Upright bar on the opening side of a light cabinet door, 420 mm high.

- It meets a horizontal bar at each end, at 45 degrees.
- In each corner sits a bought key, 17.8 × 15.8 mm in section, with an M4 thread 45 mm from the door's corner and 11 mm in from the outer edge, reached from behind.
- It holds the edge of a 3 mm plastic sheet, without screws.
- A bow handle in front, centred on the bar's height, has M5 threads at 90 mm centres, on a line 14 mm in from the outer edge. Its screws come from behind, through steel sleeves 8 mm in outside diameter.
- Pull on the handle: 100 N.
- The door is 20 mm thick.

Keys, sheet and handle all ask for a hollow bar with a groove, which is a door profile in 6063: 30 × 20 mm with 2 mm walls. The chamber takes the corner keys, and an 8 mm deep groove takes the sheet. I only saw it to 420 mm with mitred ends, and drill it.

The handle screws could crush a hollow bar. So the front wall has 5.5 mm holes for the screws and the rear wall 8.1 mm holes for the sleeves, which stand inside against the front wall and take the clamping force. The corner keys need one 4.5 mm hole near each end, in the rear wall only.

With 100 N on the handle, each half of the bar bends with 50 N × 165 mm. At the drilled section that gives less than 14 MPa, so the thin wall is plenty.

CAD program (CadQuery, mm):

```python
"""Handle stile."""

import cadquery as cq


def pm(half, middle=0):
    """The two values that lie half to either side of middle."""
    return (middle - half, middle + half)


CLEARANCE = {3: 3.4, 4: 4.5, 5: 5.5, 6: 6.6, 8: 9, 10: 11}
CELL = 40
TABLE_Z, TABLE_T, BASE_Z = 670, 6, 120
FRAME_Z = TABLE_Z - TABLE_T
BAY_Z = (BASE_Z + CELL, FRAME_Z - 2 * CELL)
BAY_H = BAY_Z[1] - BAY_Z[0]
DOOR_GAP, DOOR_BAR, DOOR_T, DOOR_WALL, DOOR_GROOVE, DOOR_SHEET = 2, 30, 20, 2, 8, 3
DOOR_H = BAY_H - 2 * DOOR_GAP
DOOR_KEY_SCREW, DOOR_LINE, DOOR_SLEEVE_D = (11, 45), 14, 8
HANDLE_PITCH = 90


def door_section(length):
    """A closed profile with a chamber for the corner keys and a groove for the sheet."""
    groove, wall = DOOR_BAR - DOOR_GROOVE, DOOR_WALL
    slot = DOOR_SHEET + 0.4
    profile = cq.Workplane("XY").rect(DOOR_BAR, DOOR_T, centered=False).extrude(length / 2, both=True)
    rooms = (
        cq.Workplane("XY")
        .moveTo(wall, wall).rect(groove - 2 * wall, DOOR_T - 2 * wall, centered=False)
        .moveTo(groove, wall).rect(DOOR_GROOVE, slot, centered=False)
        .moveTo(groove, 2 * wall + slot).rect(DOOR_GROOVE - wall, DOOR_T - 3 * wall - slot, centered=False)
        .extrude(length / 2, both=True)
    )
    return profile.cut(rooms)


def door_bar(length, screws=()):
    mitred = (
        cq.Workplane("XZ")
        .polyline([(0, -length / 2), (DOOR_BAR, DOOR_BAR - length / 2), (DOOR_BAR, length / 2 - DOOR_BAR), (0, length / 2)])
        .close()
        .extrude(-DOOR_T)
    )
    front = cq.Workplane("XZ")
    back = cq.Workplane("XZ", origin=(0, DOOR_T, 0))

    key_screws = [(DOOR_KEY_SCREW[0], z) for z in pm(length / 2 - DOOR_KEY_SCREW[1])]
    bar = door_section(length).intersect(mitred)
    bar = bar.cut(back.pushPoints(key_screws).circle(CLEARANCE[4] / 2).extrude(DOOR_WALL))
    if screws:
        points = [(DOOR_LINE, z) for z in screws]
        bar = bar.cut(front.pushPoints(points).circle(CLEARANCE[5] / 2).extrude(-DOOR_WALL))
        bar = bar.cut(back.pushPoints(points).circle((DOOR_SLEEVE_D + 0.1) / 2).extrude(DOOR_WALL))
    return bar


result = door_bar(DOOR_H, pm(HANDLE_PITCH / 2))
```
